Upper chassis level of an indoor delivery robot; 1,200 a year. Positions are x/y in mm from the centreline and wheel axis, y rearward.
- Stands on M6 posts at ±200/±99, ±76/-138, ±92/138, ±120.75/-89, ±120.75/-57, ±165.25/-89, ±165.25/-57.
- M6 suspension stops hang at ±143/46, ±143/-44.
- Carries a leaning arch, about 700 N laden: M6 at ±165/-16, ±184/-16, ±184/-66, and into the posts at ±165.25/-57. Its legs pass at x 200 to 220, y -62 to -20.
- A battery trough, 206 x 146, hangs through the middle: M4 at ±113/0, ±113/±24. The battery's leads rise at -84 to -66/-92.5, another lead at 0/120.
- Covers, M4: ±110/-170, ±150/-112, ±142/-60, ±110/188, ±203/126, ±110/234. Screws pass upward at ±196/146, ±88/236.
- Computer, M3: ±44/-96, ±44/-154. Cameras: M4 ±15/-172, M3 ±11/241. Sensors, M4: ±70.9/-172.5, ±86.7/-169.8. Cable clips, M4: ±143/-17, ±70.5/107.
- Room: 430 wide, y -220 to 260, corners about 85 radius.

Everything meets this part in one plane, so it is a flat plate without bends: 4 mm S235, laser-cut, then drilled and tapped in a jig and powder coated.

The M4 holes are tapped straight into the plate, where 4 mm gives nearly six turns. The arch's M6 screws go into six nuts clinched underneath. Its fourth screw on each side passes through into a suspension post, so part of the arch's load goes straight down instead of bending the plate.

The window is 210 x 152 mm, 2 to 3 mm clear of the trough on every side, with a 30 mm wide notch at its front edge for the battery's leads. The two power leads, 4.5 mm thick, are not yet fused here, and on a steel edge with no guard but its powder coat they could chafe through and short. So about 75 mm of slotted nylon edge strip for 4 mm plate is pressed round the notch after coating, before the leads are laid. The notch is 24 mm deep to make room for it: at 20 mm the steel would stand only 1.25 mm from the leads, less than the strip's thickness of about 2 mm. At 24 mm they clear the steel by 5.25 mm in front and 4.15 mm at the side, and so the strip by about 3 and 2 mm. Slots in the side edges clear the leaning legs by 2 mm. The four corners are cut off at a slant to stay inside the rounded covers. A 16 mm hole at 0/120 takes a grommet for the other lead.

The part in CadQuery (millimetres):

```python
"""Deck."""

import math
import cadquery as cq

M3_CLEAR = 3.4
M4_CLEAR = 4.5
M6_CLEAR = 6.6
M3_CLINCH = 4.2
M6_CLINCH = 8.7
SKIRT_POSTS = [(s * x, y) for s in (-1, 1) for x, y in ((203, 126), (110, 234))]  # the rear skirt is screwed up against them
FRONT_COVER_WELLS = [(s * x, y) for s in (-1, 1) for x, y in ((110, -170), (150, -112))]
BAND_BOSSES = [(s * x, y) for s in (-1, 1) for x, y in ((196, 146), (88, 236))]  # screwed from below
REAR_TOP_WELLS = [(s * x, y) for s in (-1, 1) for x, y in ((142, -60), (110, 188))]
DECK_Z, DECK_T = 204, 4
DECK_TOP = DECK_Z + DECK_T
DECK_OUTLINE = [(140, -186), (210, -116), (210, 175), (140, 252)]
DECK_WINDOW = (210, 152)
DECK_NOTCH = (30, 48)  # half of its length lies in the window; an edge strip, 2 mm thick, is pressed round the rest
DECK_GROMMET = (0, 120)
BRIDGE_WEB_Y = 112
GROMMET_HOLE = 16
LONG_POSTS = [(x, y) for x in (-200, 200) for y in (-99, 99)]
SHORT_POSTS = [(s * x, y) for s in (-1, 1) for x, y in ((76, -138), (92, 138))]
ROCKER_X = 143
ROCKER_W = 28
PIVOT_PLAY = 0.25
PIVOT_POST, PIVOT_POST_Y, PIVOT_POST_BOLTS = (10, 50), -73, 32  # the outer ones stand under the spine's feet
BUSH_T = 3
PIVOT_POST_X = [ROCKER_X + s * (ROCKER_W / 2 + BUSH_T + PIVOT_PLAY + PIVOT_POST[0] / 2) for s in (-1, 1)]
PIVOT_POSTS = sorted((s * x, PIVOT_POST_Y) for s in (-1, 1) for x in PIVOT_POST_X)
BUFFER_Y = 46
BUFFERS = [(-ROCKER_X, BUFFER_Y), (ROCKER_X, BUFFER_Y)]
SPRING_Y = -44
SPRINGS = [(-ROCKER_X, SPRING_Y), (ROCKER_X, SPRING_Y)]
BATTERY = (200, 140, 100)
BATTERY_SOCKET = (-75, -52)
BOX_T = 2
BOX_PLAY = 1
BOX_X, BOX_Y = BATTERY[0] / 2 + BOX_PLAY + BOX_T, BATTERY[1] / 2 + BOX_PLAY + BOX_T
BOX_BOLT_X = 113
BOX_BOLTS, BATTERY_BOLTS = [(s * BOX_BOLT_X, y) for s in (-1, 1) for y in (-24, 24)], [(s * BOX_BOLT_X, 0) for s in (-1, 1)]
COMPUTER_Y = -125
COMPUTER_HOLES = (58, 88)
DRIVER = (150, 97, 31)
DRIVER_Y = 180
FLOOR_EYE = (92, -246)
FLOOR_EYE_SPLAY = 10
SENSOR_BRACKET_BOLTS = [(-8, 76), (8, 76)]
CAMERA_HOLES = 30
CAMERA_BRACKET_BOLT_Y = -172
REAR_CAMERA_Y = 241
REAR_CAMERA_HOLES = 22
CLIP_REACH = 8
SPINE_CLIP, SPINE_CLIP_D = (143, -29), 8  # they keep the spine's leads off the wheels
MOTOR_CABLE_D = 6
LEAN, ARCH_Y, ARCH_Z = 12, -42, 200
TUBE_W = 20
TUBE_D = 40
TUBE_X = 210
FOOT_BOLTS = [(165, -16), (184, -16), (184, -66)]


def grid(size, at=(0, 0)):
    return [(at[0] + i * size[0] / 2, at[1] + j * size[1] / 2) for i in (-1, 1) for j in (-1, 1)]


def both_sides(half):
    """An outline that is symmetric in x, from its right half."""
    return [*half, *((-x, y) for x, y in reversed(half))]


PIVOT_POST_SCREWS = [(x, y + s * PIVOT_POST_BOLTS / 2) for x, y in PIVOT_POSTS for s in (-1, 1)]
COMPUTER_STANDOFFS = grid(COMPUTER_HOLES[::-1], (0, COMPUTER_Y))
FLOOR_EYES = [cq.Location((s * FLOOR_EYE[0], FLOOR_EYE[1], 0), (0, 0, 1), s * FLOOR_EYE_SPLAY) for s in (-1, 1)]
SENSOR_BRACKET_SCREWS = [(eye * cq.Location((*p, 0))).toTuple()[0][:2] for eye in FLOOR_EYES for p in SENSOR_BRACKET_BOLTS]
CAMERA_BRACKET_BOLTS = [(s * CAMERA_HOLES / 2, CAMERA_BRACKET_BOLT_Y) for s in (-1, 1)]
REAR_CAMERA_SCREWS = [(s * REAR_CAMERA_HOLES / 2, REAR_CAMERA_Y) for s in (-1, 1)]
DRIVER_PLUGS = {name: (30 * k - 45, DRIVER_Y + 8 - DRIVER[1] / 2) for k, name in enumerate(("left", "supply", "can", "right"))}
GUTTER_Y = (BOX_Y + BRIDGE_WEB_Y) / 2  # between the battery and a bridge, where cables drop
LANE_X = BOX_X + 6  # beside the battery's box


def motor_clip(side):
    """Under the deck, half way from the driver's plug to the gutter."""
    plug, gutter = cq.Vector(*DRIVER_PLUGS["right" if side > 0 else "left"], 0), cq.Vector(side * LANE_X, GUTTER_Y, 0)
    return cq.Plane((plug + gutter) * 0.5 + cq.Vector(0, 0, DECK_Z), (gutter - plug).cross(cq.Vector(0, 0, side)), (0, 0, -1))


CLIPS = [*((cq.Plane((s * SPINE_CLIP[0], SPINE_CLIP[1], DECK_Z), (0, 1, 0), (0, 0, -1)), SPINE_CLIP_D) for s in (-1, 1)), *((motor_clip(s), MOTOR_CABLE_D) for s in (-1, 1))]
CLIP_SCREWS = [place.toWorldCoords((d / 2 + CLIP_REACH, 0, 0)).toTuple()[:2] for place, d in CLIPS]
DECK_TAPPED = [*FRONT_COVER_WELLS, *REAR_TOP_WELLS, *SKIRT_POSTS, *BOX_BOLTS, *BATTERY_BOLTS, *CAMERA_BRACKET_BOLTS, *SENSOR_BRACKET_SCREWS, *CLIP_SCREWS]
FOOT_NUTS = [(s * x, y) for s in (-1, 1) for x, y in FOOT_BOLTS]


def tube_cut(z0, z1, play):
    """From and to in y of a cut-out that the leaning tube passes between two heights."""
    slope, half = math.tan(math.radians(LEAN)), TUBE_D / 2 / math.cos(math.radians(LEAN))
    return ARCH_Y + (z0 - ARCH_Z) * slope - half - play, ARCH_Y + (z1 - ARCH_Z) * slope + half + play


(y0, y1), edge, inner = tube_cut(DECK_Z, DECK_TOP, 2), DECK_OUTLINE[1][0], TUBE_X - TUBE_W / 2 - 2
half = [*DECK_OUTLINE[:2], (edge, y0), (inner, y0), (inner, y1), (edge, y1), *DECK_OUTLINE[2:]]
radii = [30, 20, 2, 2, 2, 2, 30, 30]
deck = cq.Workplane("XY").polyline(both_sides(half)).close().extrude(DECK_T)
for (x, y), r in zip(both_sides(half), radii + radii[::-1]):
    deck = deck.edges(cq.selectors.NearestToPointSelector((x, y, DECK_T / 2))).fillet(r)

for points, d in (
    ([*LONG_POSTS, *SHORT_POSTS, *PIVOT_POST_SCREWS, *BUFFERS, *SPRINGS], M6_CLEAR),
    (FOOT_NUTS, M6_CLINCH),
    (COMPUTER_STANDOFFS, M3_CLINCH),
    (BAND_BOSSES, M4_CLEAR),
    (REAR_CAMERA_SCREWS, M3_CLEAR),
    (DECK_TAPPED, 4),
    ([DECK_GROMMET], GROMMET_HOLE),
):
    deck = deck.cut(cq.Workplane("XY").pushPoints(points).circle(d / 2).extrude(DECK_T))

window = cq.Workplane("XY").rect(*DECK_WINDOW).extrude(DECK_T).edges("|Z").fillet(5)  # the battery's box hangs here
notch = (  # the battery's leads rise here
    cq.Workplane("XY")
    .center(BATTERY_SOCKET[0], -DECK_WINDOW[1] / 2)
    .rect(*DECK_NOTCH)
    .extrude(DECK_T)
    .edges("|Z")
    .fillet(5)
)

result = deck.cut(window).cut(notch)
```
